This is the rear wall of a heated bath's case; it also carries a tall clamp rod. Seen from behind, from mid-width and underside (right, up, in mm), it takes: a snap-in C14 inlet for 1 mm sheet, cut-out 27.5 × 47.5, at (60, 39.5); an M4 earth stud (20, 22.5); a cut-out switch with M10 bush (-15, 49.5); a drip hood's M4 screws (-25 and 75, 94.5); side panels' M4 screws (±114.5, 162.5); and two rod blocks at (-87.5, 22.5 and 163.5), each with M5 screws 12.5 either side. A 7 N push at the rod's top, 435 mm above the upper block, must not make it lean much. The tank's seal rests at 186.5 up, 3 to 8 mm inside the outer face; M4 standoffs hold the foot at ±105, 21 inside. Vents must hide behind a skirt reaching down to 177.5. Yearly need: 300.

The rod decides the material. A 7 N push puts 7 × (435 + 141) / 141 = 29 N on the upper block and 22 N on the lower, square to a thin wall. Steel is three times as stiff as aluminium, so I use DC01 and accept the weight.

The inlet's snaps fix the thickness at 1 mm. The wall is laser cut, bent and powder coated, with the inlet's rim masked so that the snaps seat on bare metal.

The top bends inward as a 7 mm ledge for the tank's seal. The bottom bends inward as a foot with 5 mm holes for the standoffs.

Holes of 5.4 mm take press-in M4 nuts for the hood and side panels, because 1 mm of steel is too thin for a useful M4 thread. The blocks get 5.5 mm clearance holes. Four 30 × 3 mm vents lie at 179.5 mm height, behind the skirt.

CAD program (FreeCAD, mm):

```python
"""Rear panel. Steel, because it carries the stand.

Origin at the middle of the case, on the bench: the panel's underside is at z = 22.5, and x runs to the left as seen from behind.
"""

import FreeCAD as App
import Part
from FreeCAD import Vector

T, BEND_R = 1, 1.5  # sheet, inside radius of its bends
CASE_D = 168
WALL_W, LEDGE_Y = 244, 76  # the tank hangs on ledges
WALL_Y = CASE_D / 2 - T  # outer face of front and rear wall
FOOT_H = 6
FOOT_X = 105
FOOT_Y = 62
FRAME_TOP = 216
SPACER_H = 6
PILLAR_H = 15
TOOTHED_T = 0.5
CASE_Z, CASE_TOP = FOOT_H + T + PILLAR_H + TOOTHED_T, FRAME_TOP - T - SPACER_H
REAR_X, REAR_Z = 114.5, 185  # the side panels' screws
VENT, VENT_PITCH, VENTS_AT = (30, 3), 8, (-20, 202)  # the walls' vents lie behind the frame's skirt, where no spill runs
CLINCH = {3: (4.2, 6.3, 1.5), 4: (5.4, 7.9, 2)}  # press nuts: shank, body, height
INLET_X, INLET_Z, INLET_CUT, EARTH_X, EARTH_Z = -60, 62, (27.5, 47.5), -20, 45
CUT_OUT_X = 15
CUT_OUT_Z = 72
HOOD_X = -25
HOOD_Z = 117
HOOD_SCREWS = 100
STAND_X = 87.5
BLOCK_SCREWS = 25
BLOCK_Z = (45, 186)


def pair(pitch, x, z):
    return [(x - pitch / 2, z), (x + pitch / 2, z)]


def edges_along(shape, axis):
    return [e for e in shape.Edges if abs(e.tangentAt(e.FirstParameter).dot(axis)) > 0.999]


def bend_edges(shape, y):
    return [e for e in edges_along(shape, Vector(1, 0, 0)) if abs(e.CenterOfMass.y - y) < 1e-4]


def wall_hole(x, z, d):
    return Part.makeCylinder(d / 2, T, Vector(x, WALL_Y, z), Vector(0, -1, 0))


def wall_slot(x, z, length, width):
    r = width / 2
    d = length / 2 - r
    a, b = Vector(x - d, WALL_Y, z - r), Vector(x + d, WALL_Y, z - r)
    c, e = Vector(x + d, WALL_Y, z + r), Vector(x - d, WALL_Y, z + r)
    outline = [
        Part.LineSegment(a, b),
        Part.Arc(b, Vector(x + d + r, WALL_Y, z), c),
        Part.LineSegment(c, e),
        Part.Arc(e, Vector(x - d - r, WALL_Y, z), a),
    ]
    return Part.Face(Part.Wire([s.toShape() for s in outline])).extrude(Vector(0, -T, 0))


# Rear wall, with the tank's ledge, vents and a foot flange
profile = [
    (LEDGE_Y, CASE_TOP),
    (WALL_Y, CASE_TOP),
    (WALL_Y, CASE_Z),
    (FOOT_Y - 8, CASE_Z),
    (FOOT_Y - 8, CASE_Z + T),
    (WALL_Y - T, CASE_Z + T),
    (WALL_Y - T, CASE_TOP - T),
    (LEDGE_Y, CASE_TOP - T),
]
points = [Vector(-WALL_W / 2, y, z) for y, z in profile]
blank = Part.Face(Part.makePolygon(points + points[:1])).extrude(Vector(WALL_W, 0, 0))
blank = blank.makeFillet(BEND_R, bend_edges(blank, WALL_Y - T))
blank = blank.makeFillet(BEND_R + T, bend_edges(blank, WALL_Y))

foot_holes = [Part.makeCylinder(5 / 2, T, Vector(x, FOOT_Y, CASE_Z)) for x in (-FOOT_X, FOOT_X)]
vents = [
    wall_slot(VENTS_AT[0] + (i - 1.5) * (VENT[0] + VENT_PITCH), VENTS_AT[1], *VENT)
    for i in range(4)
]

# IEC 60320 C14 inlet; the rim is masked from paint for its snaps
inlet = Part.makeBox(
    INLET_CUT[0], T, INLET_CUT[1],
    Vector(INLET_X - INLET_CUT[0] / 2, WALL_Y - T, INLET_Z - INLET_CUT[1] / 2),
)
inlet = inlet.makeFillet(1, edges_along(inlet, Vector(0, 1, 0)))

holes = [
    wall_hole(x, z, CLINCH[4][0])
    for x, z in pair(HOOD_SCREWS, HOOD_X, HOOD_Z) + [(x, REAR_Z) for x in (-REAR_X, REAR_X)]
]
holes += [wall_hole(x, z, 5.5) for block_z in BLOCK_Z for x, z in pair(BLOCK_SCREWS, STAND_X, block_z)]
holes.append(wall_hole(EARTH_X, EARTH_Z, 4))
holes.append(wall_hole(CUT_OUT_X, CUT_OUT_Z, 10.5))

rear = blank.cut(foot_holes + vents + [inlet] + holes)

result = rear
Part.show(result)
```
